- Ties the two legs of a drone's landing loop together and carries one side of the spray tank.
- Datum: the bar's middle, x along it, z up in the loop's plane.
- Legs: 6061 tube, 16 x 2 mm. Their axes cross the bar's at x = ±167.8 and lean 15.6 degrees toward each other going up. The joints are permanent.
- Two tank clamps with 16 mm bores, 14 mm wide, grip the bar at x = ±55.
- Hardest landing: each clamp loads the bar with 107 N down and 150 N sideways.
- Wet, with farm chemicals; the loop is coated once it is joined.
- 800 a year.

The clamps fix the outside at 16 mm. I use the legs' own tube, 6061 with a 2 mm wall, so both sides of the weld heat alike. Each clamp's load adds up to 184 N, and over 113 mm to the leg that bends the bar with 20.8 N m if I count the ends as free. In the plain tube this gives 76 MPa. A small round hole about triples the stress at its edge, so beside the vent hole in the middle it is at most about 230 MPa. Aged to T6, the tube yields at 240 MPa: it holds there too, but with little to spare.

The bar is sawn at the legs' slant and then coped in a jig with a 16 mm cutter that follows the leg's axis. The end wraps round the leg and leaves an even seam for TIG welding. The horns of the cope stop 3 mm short of the leg's axis.

Once both ends are welded the bar is a closed tube, so a 3 mm hole in the underside lets the hot air out. Ageing and powder coating come after welding, together with the loop.

The model, in build123d:

```python
"""Crossbar."""

import math
from functools import cache
from build123d import *

UP = (Align.CENTER, Align.CENTER, Align.MIN)
SIDES = (-1, 1)


def sin(degrees):
    return math.sin(math.radians(degrees))


def cos(degrees):
    return math.cos(math.radians(degrees))


def tan(degrees):
    return math.tan(math.radians(degrees))


def both_sides(half):
    """A whole outline from its corners on the +x side."""
    return [*half, *[(-u, *rest) for u, *rest in reversed(half)]]


def outline(corners, plane=Plane.XY, grow=0):
    """A sketch through corners (u, v) or (u, v, radius), grown all round."""
    points = [corner[:2] for corner in corners]
    clockwise = sum(a[0] * b[1] - a[1] * b[0] for a, b in zip(points, points[1:] + points[:1])) < 0
    with BuildSketch(plane) as sketch:
        Polygon(*(points[::-1] if clockwise else points), align=None)
        for u, v, *radius in corners:
            if radius:
                fillet(sketch.vertices().sort_by_distance((u, v, 0))[0], radius[0])
        if grow:
            offset(amount=grow)
    return sketch.sketch


def hole(at, along, d, depth, sink=0):
    return {"at": at, "along": along, "d": d, "depth": depth, **({"countersink": sink} if sink else {})}


def drill(holes):
    """Takes the holes out of the part being built, those of one size together."""
    size = lambda h: (h["d"], h["depth"], h.get("tap"), h.get("tap_depth"), h.get("countersink"))
    for d, depth, tap, tap_depth, sink in dict.fromkeys(map(size, holes)):
        with Locations(*[Plane(h["at"], z_dir=h["along"]) for h in holes if size(h) == (d, depth, tap, tap_depth, sink)]):
            Cylinder(d / 2, depth, align=UP, mode=Mode.SUBTRACT)
            if tap:
                Cylinder(tap / 2, tap_depth, align=UP, mode=Mode.SUBTRACT)
            if sink:
                Cone(sink / 2, 0, sink / 2, align=UP, mode=Mode.SUBTRACT)


LEG_D = 16
LEG_WALL = 2
LOOP_SKID = 237
LOOP_SPLAY = 15.6
CROSSBAR_H, CROSSBAR_COPE = 248, 3  # its horns end so far short of the legs' axes
CROSSBAR_HALF = LOOP_SKID - CROSSBAR_H * tan(LOOP_SPLAY)
CROSSBAR_HOLES = [*[hole((end * (CROSSBAR_HALF - 12 * sin(LOOP_SPLAY)), 0, 12 * cos(LOOP_SPLAY)), (end * sin(LOOP_SPLAY), 0, -cos(LOOP_SPLAY)), LEG_D, 26) for end in SIDES],
                  hole((0, 0, -LEG_D / 2), (0, 0, 1), 3, 3)]  # the copes, and a vent for welding


@cache
def make_crossbar():
    end = CROSSBAR_HALF - CROSSBAR_COPE
    with BuildPart() as bar:
        with BuildSketch(Plane.YZ):
            Circle(LEG_D / 2)
            Circle(LEG_D / 2 - LEG_WALL, mode=Mode.SUBTRACT)
        extrude(amount=CROSSBAR_HALF + 5, both=True)
        extrude(outline(both_sides([(end + 10 * tan(LOOP_SPLAY), -10), (end - 10 * tan(LOOP_SPLAY), 10)]), Plane.XZ), amount=LEG_D, both=True, mode=Mode.INTERSECT)
        drill(CROSSBAR_HOLES)
    return bar.part


result = make_crossbar()
```
